- Running surface of a guide roller that rolls along a 4 mm aluminium fin, quietly and without grease.
- It fits round a 608 ball bearing (22 mm outside, 7 mm wide) and must stay on it without extra parts.
- Datum: the bearing's upper face; positive downward.
- Fin face: 14 mm from the roller's axis. Its flat part reaches from -10 to +19.
- Above the bearing, an 11.6 mm nose, 3 mm long, bears on the inner ring; beyond it comes a hexagon 17 mm across flats.
- Below, a bolt head 13 mm across and 8 mm high bears on the inner ring.
- Load: up to 270 N when a visitor leans on the machine; speed 250 mm/s.
- Indoors; 800 a year.

Acetal runs quietly on bare aluminium and needs no grease. The question is pressure. With 270 N on a tread of 28 mm diameter, line contact would give about 34 MPa if all 16 mm of width bore evenly, and gives about 52 MPa over the bearing's 7 mm. Beyond the bearing the tread is only a 2.7 mm wall round a hollow, which gives way under load, so I count on the 52 MPa. That is still below acetal's yield strength of about 65 MPa. The tyre is 17 mm wide for another reason: it then surrounds the bolt's head and ends level with it.

The bearing sits in a 21.91 mm bore, a light press. On one side it meets a 2 mm lip with a 19 mm bore, which clears the nose and stays 1 mm from the hexagon. On the other side a bead of 21.4 mm snaps over the outer ring, behind a tapered lead-in.

At 800 a year a mould isn't worth it. The tyre is turned from bar, tread and seat in one chucking, so that they run true to each other.

The part in CadQuery (millimetres):

```python
"""Tyre."""

import cadquery as cq

BEARING_D = 22
BEARING_W = 7
TYRE_D, TYRE_W, TYRE_LIP, TYRE_PRESS, TYRE_SKIRT, LIP_BORE = 28, 17, 2, 0.09, 22.6, 19
TYRE_BEAD, BEAD_RISES = 21.4, (0.7, 1.2, 3)                  # a bead that snaps over the bearing: its bore, and where its land and lead-in end


def turned(*points):
    """Piece revolved about Z from its half section (radius, z)."""
    return cq.Workplane("XZ").polyline(points).close().revolve(360, (0, 0, 0), (0, 1, 0))


seat, bead, skirt = (BEARING_D - TYRE_PRESS) / 2, TYRE_BEAD / 2, TYRE_SKIRT / 2
barb = [(r, BEARING_W + rise) for r, rise in zip((bead, bead, skirt), BEAD_RISES)]
tyre = (
    cq.Workplane("XY", origin=(0, 0, -TYRE_LIP))
    .circle(TYRE_D / 2)
    .extrude(TYRE_W)
    .edges("%CIRCLE")
    .chamfer(0.5)
    .faces("<Z")
    .workplane(origin=(0, 0, 0))
    .hole(LIP_BORE)
    .cut(turned((0, 0), (seat, 0), (seat, BEARING_W), *barb, (skirt, TYRE_W), (0, TYRE_W)))
)

result = tyre
```
